Two side plates swing about a robot's wrist-pitch axis. Your part spans them, closes the back of the tool-roll drive and holds that drive's circuit board. Use the joint with the drive's barrel as datum and measure backwards.

The side plates stand 44 mm apart at y = ±22. Each has two M3 clearance holes at x = ±8, 5 mm behind the datum; their screws reach 5.5 mm inwards. A 1 mm step on each plate faces forwards at 10 mm. The pitch axis is at 38 mm, and a drive's corners sweep a 27 mm radius round it.

The barrel is 44 mm square with corner radius 10 and a 39.5 mm bore; four M2.5 screws on a 33 mm square enter 5 mm. The board is 1.2 mm thick with its front at 1 mm, 30 mm across y, on M2 screws at y = ±12. Parts behind it are 5.2 mm tall, and sockets at +x and -x, 14 and 12 mm wide, are plugged from outside.

Peak pitch torque is 10 N m. Plan for 100 a year.

Depth is the tight dimension. The steps lie at 10 mm and the swinging corners come to 11 mm, so the part is 10 mm thick. That divides into 1 mm in front of the board, 1.2 mm of board, 5.6 mm for its parts and a 2.2 mm floor.

The board's room is 31 mm across y, which leaves side walls 6.5 mm thick. Two M3 threads in each wall take the side plates' screws at full length. The back edge rests against the plates' steps, so these help the screws against pitch torque.

The board sits on two posts with M2 threads. Windows 15 and 13 mm wide let the plugs in from the sides. A 1 mm spigot centres the barrel, and four M2.5 threads hold it.

The part carries the whole hand, so it is metal: 6061-T6, milled from both sides, with the side threads cut in a jig.

CAD program (build123d, mm):

```python
"""Yoke bridge. The joint with the barrel lies at z = -29, and +z points forwards, so the back is at z = -39."""

import math
from types import SimpleNamespace
from build123d import *

SLIP = 0.02
LEAD_IN, MILL_CORNER = 0.3, 3.25
SOCKET_W = 14
SOCKET_H = 5.2
SOCKET_INSET = 3.5
MOTOR_SOCKET_W = 12
MOTOR_SOCKET_H = 3.4
COVER_T = 10
BOARD_T = 1.2
POST_W = 6


def square(pitch):
    return [(x * pitch / 2, y * pitch / 2) for x, y in ((1, 1), (-1, 1), (-1, -1), (1, -1))]


def polar(r, angle):
    return r * math.cos(math.radians(angle)), r * math.sin(math.radians(angle))


def bolt_circle(d, count, start=0):
    return [polar(d / 2, start + 360 * k / count) for k in range(count)]


def module_size(**sizes):
    m = SimpleNamespace(**sizes)
    m.split_z, m.flange_z = m.gear_z - m.flange_t / 2, m.gear_z - m.flange_t
    m.stack_z = m.flange_z - 0.5 - m.coil
    m.cover_z = m.rotor_z - 3
    m.board_z, m.back_z = m.cover_z - 1 - BOARD_T, m.cover_z - COVER_T
    m.socket_x, m.socket_z = m.side / 2 - SOCKET_INSET, m.board_z - SOCKET_H / 2
    m.motor_z, m.seat_d = m.board_z - MOTOR_SOCKET_H / 2, m.roller_od + SLIP
    m.ties, m.posts = square(m.tie_pitch), [(s * m.post_x, s * (m.room_w / 2 - 3.5)) for s in (1, -1)]
    m.screws, m.drive_pins = bolt_circle(m.circle, m.count, 180 / m.count), bolt_circle(m.circle, 2)
    m.ribs, m.stop = bolt_circle(m.roller_od - 2, 2, 90), [(side * m.stop_r, 0) for side in m.stop_sides]
    return m


SMALL = module_size(name="Small", side=44, corner=10, tie_pitch=33, tie=2.5, roller_id=20, roller_od=31, hub_d=23.5, hub_h=0,
                    gear_z=-12, flange_t=2, flange_d=41, bore=39.5, stage_d=18, stage_z=-17, gears=((5.4, 27), (3.6, 14.4)), ratio=30,
                    stator_id=21, stator_od=34, stack=6, coil=1.5, slots=12, rotor_od=38.5, rotor_z=-26, disc_t=2,
                    circle=14, count=4, screw=3, screw_l=8, grip=2.5, pin=2.5, stop_d=2.5, stop_l=8, stop_in=5.5, stop_r=18.7, stop_sides=(-1,), groove=2.4,
                    room_w=31, room_h=7.8, post_x=0, rated_amps=1.4, amps=4, rated=3.5, peak=10, speed=220)
SIDE_SCREWS = (-8, 8)
SIDE_SCREW_Z = SMALL.back_z + COVER_T / 2


def boss(d, z0, z1, at=((0, 0),), on=Plane.XY, mode=Mode.ADD):
    with Locations(*[on.location * Pos(x, y, (z0 + z1) / 2) for x, y in at]):
        Cylinder(d / 2, abs(z1 - z0), mode=mode)


def bore(d, z0, z1, at=((0, 0),), on=Plane.XY):
    boss(d, z0, z1, at, on, Mode.SUBTRACT)


def taper(d0, z0, d1, z1, at=((0, 0),), mode=Mode.ADD):
    with Locations(*[(x, y, (z0 + z1) / 2) for x, y in at]):
        Cone(*((d0 / 2, d1 / 2) if z0 < z1 else (d1 / 2, d0 / 2)), abs(z1 - z0), mode=mode)


def spigot(d, root, end):
    """A boss with a lead-in at its end."""
    edge = end - math.copysign(LEAD_IN, end - root)
    boss(d, root, edge)
    taper(d, edge, d - 2 * LEAD_IN, end)


def slab(sketch, z0, z1, on=Plane.XY, mode=Mode.ADD):
    extrude(sketch.moved(on.offset(min(z0, z1)).location), abs(z1 - z0), dir=on.z_dir, mode=mode)


def pocket(sketch, z0, z1, on=Plane.XY):
    slab(sketch, z0, z1, on, Mode.SUBTRACT)


def rounded_box(w, h, r, at=(0, 0)):
    with BuildSketch() as s:
        with Locations(at):
            RectangleRounded(w, h, r)
    return s.sketch


def corners(sketch, test):
    return sketch.vertices().filter_by(lambda v: test(v.X, v.Y))


ALONG_Y = Plane.ZX  # its x, y, z are the piece's z, x, y


def board_outline(m, more=0):
    """A driver board with the tongues that carry its two sockets; with more, the room for it."""
    r, half = m.bore / 2 - 1.7 + more, m.room_w / 2 - 0.5 + more
    with BuildSketch() as s:
        Circle(r)
        Rectangle(m.side, 2 * half, mode=Mode.INTERSECT)
        fillet(corners(s, lambda x, y: abs(y) > half - 0.01), MILL_CORNER)
        for length, width, side in ((m.side / 2 - 0.5, SOCKET_W, Align.MIN), (m.socket_x + 0.5, MOTOR_SOCKET_W, Align.MAX)):
            Rectangle(m.side if more else length, width + 2 * more, align=(side, Align.CENTER))
            fillet(corners(s, lambda x, y: abs(abs(y) - width / 2 - more) < 0.01 and abs(x) < r), 1)
    return s.sketch


def cover_body(m, extra=0):
    """The rear cover of a module, with the room and the posts of the driver board."""
    with BuildSketch() as room:
        add(board_outline(m, 0.5))
        with Locations(*[(x, y + math.copysign(4, y)) for x, y in m.posts]):
            SlotCenterToCenter(8, POST_W, rotation=90, mode=Mode.SUBTRACT)
        fillet(corners(room, lambda x, y: any(abs(math.dist((x, y), post) - math.hypot(POST_W / 2, 3.5)) < 0.01 for post in m.posts)), MILL_CORNER)
    slab(rounded_box(m.side, m.side, m.corner), m.back_z - extra, m.cover_z)
    spigot(m.bore - 0.1, m.cover_z, m.cover_z + 1)
    pocket(board_outline(m, 0.5), m.board_z, m.cover_z + 1)
    pocket(room.sketch, m.cover_z - m.room_h, m.board_z)
    bore(2, m.board_z - 5.5, m.board_z, m.posts)
    if m is SMALL:
        bore(m.tie, m.cover_z - 8.5, m.cover_z, m.ties)


def side_threads(side):
    bore(3, side * SMALL.room_w / 2, side * SMALL.side / 2, [(SIDE_SCREW_Z, x) for x in SIDE_SCREWS], ALONG_Y)


with BuildPart() as p:
    cover_body(SMALL)
    for side in (-1, 1):
        side_threads(side)

result = p.part
```
